- Draws cooling air through a 30 kW alternator and throws it out sideways. It turns with the shaft at 1,500 rpm.
- Datum: the engine's flywheel housing face, measured toward the alternator.
- Seat: steel hub, 90.12 mm in diameter, from 26 to 62 mm, with a 100 mm shoulder at 26 mm.
- Fan chamber: 382 mm bore. Its back wall, at 91 mm, has a 264 mm eye where the air enters. Two side outlets run from 26 to 82 mm.
- Coupling screws with 16 mm heads, on a 333.4 mm circle, must pass the fan's rim after it is fitted.
- Heat to remove: about 3.4 kW, at up to 40 °C outside.
- The seat can run 60 K warmer than at assembly.
- 400 a year.

At 40 °C outside, air that has warmed by 25 K reaches the fan at 65 °C and 1.04 kg/m³. The fan must then move 3,400 / (1.04 × 1,005 × 25) = 0.13 m³/s. The flow is still to be tested.

A 300 mm back plate carries 11 straight radial blades, 50 mm high, facing the eye. They end at 84 mm, 7 mm short of the chamber's wall, and blow toward the side outlets. The rim's radius is 150 mm. The coupling screws' heads begin at 158.7 mm, so they pass it.

At 400 a year a sand casting suits the shape. The blades have 1.2° of draft and thin from 5.4 to 3.3 mm, so the pattern draws straight out without a core. A356 keeps the rotating mass low. At a rim speed of 23.6 m/s, the stress in a free ring would be only 2,700 × 23.6² = 1.5 MPa.

The bore is 90 mm, a press fit of 0.12 mm. It stresses the fan's hub to about 70,000 × 0.12 / 90 = 93 MPa. As-cast A356 yields at about 85 MPa, so the casting must be heat-treated to T6, which yields at about 165 MPa. Aluminium grows more than steel: 90 × 11e-6 × 60 = 0.06 mm, half the grip. An M8 set screw through the hub therefore also holds it. The fan is balanced after machining.

The part in CadQuery (millimetres):

```python
"""Rotor fan. Heat takes half of its press fit away, so a set screw also holds it.

x runs along the shaft toward the alternator; x = 0 is the hub's shoulder, 26 mm from the flywheel housing's face.
"""

import cadquery as cq

FAN_SEAT = 90
ROTOR_FAN_R = 150
FAN_HUB_R = 57
FAN_HUB_L = 35
FAN_BACK = 2
FAN_WEB = 8
FAN_W = 58
BLADES = 11
FAN_SCREW_X = 23
SET_SCREW_D = 8


def fan_casting():
    """A sand casting: hub, back plate and radial blades. Hub and blades have draft; the rim and the bore are drawn straight."""
    fan = (
        cq.Workplane("XY")
        .polyline([
            (0, FAN_SEAT / 2), (0, FAN_HUB_R - 2), (FAN_BACK, FAN_HUB_R), (FAN_BACK, ROTOR_FAN_R),
            (FAN_WEB, ROTOR_FAN_R), (FAN_WEB, FAN_HUB_R), (FAN_HUB_L, FAN_HUB_R - 1), (FAN_HUB_L, FAN_SEAT / 2),
        ])
        .close()
        .revolve(360, (0, 0, 0), (1, 0, 0))
    )
    hub_root = cq.selectors.BoxSelector(
        (FAN_WEB - 1, -FAN_HUB_R - 1, -FAN_HUB_R - 1), (FAN_WEB + 1, FAN_HUB_R + 1, FAN_HUB_R + 1), boundingbox=True
    )
    fan = fan.edges(hub_root).fillet(5)
    fan = fan.faces(">X").edges(cq.selectors.RadiusNthSelector(-1)).fillet(2)

    inner, outer = 85, ROTOR_FAN_R - 4
    root = cq.Sketch().rect(outer - inner, 5.4).vertices().fillet(2.2)
    blade = (
        cq.Workplane("YZ", origin=(FAN_WEB, (inner + outer) / 2, 0))
        .placeSketch(root)
        .extrude(FAN_W - FAN_WEB, taper=1.2)
    )
    for k in range(BLADES):
        fan = fan.union(blade.rotate((0, 0, 0), (1, 0, 0), k * 360 / BLADES))

    # the blade roots, without the full circles of the web
    return (
        fan.edges()
        .filter(lambda e: abs(e.Center().x - FAN_WEB) < 0.01 and e.Length() < ROTOR_FAN_R)
        .fillet(2)
    )


set_screw = cq.Workplane("XZ", origin=(FAN_SCREW_X, 0, 0)).circle(SET_SCREW_D / 2).extrude(FAN_HUB_R)

result = fan_casting().cut(set_screw)
```
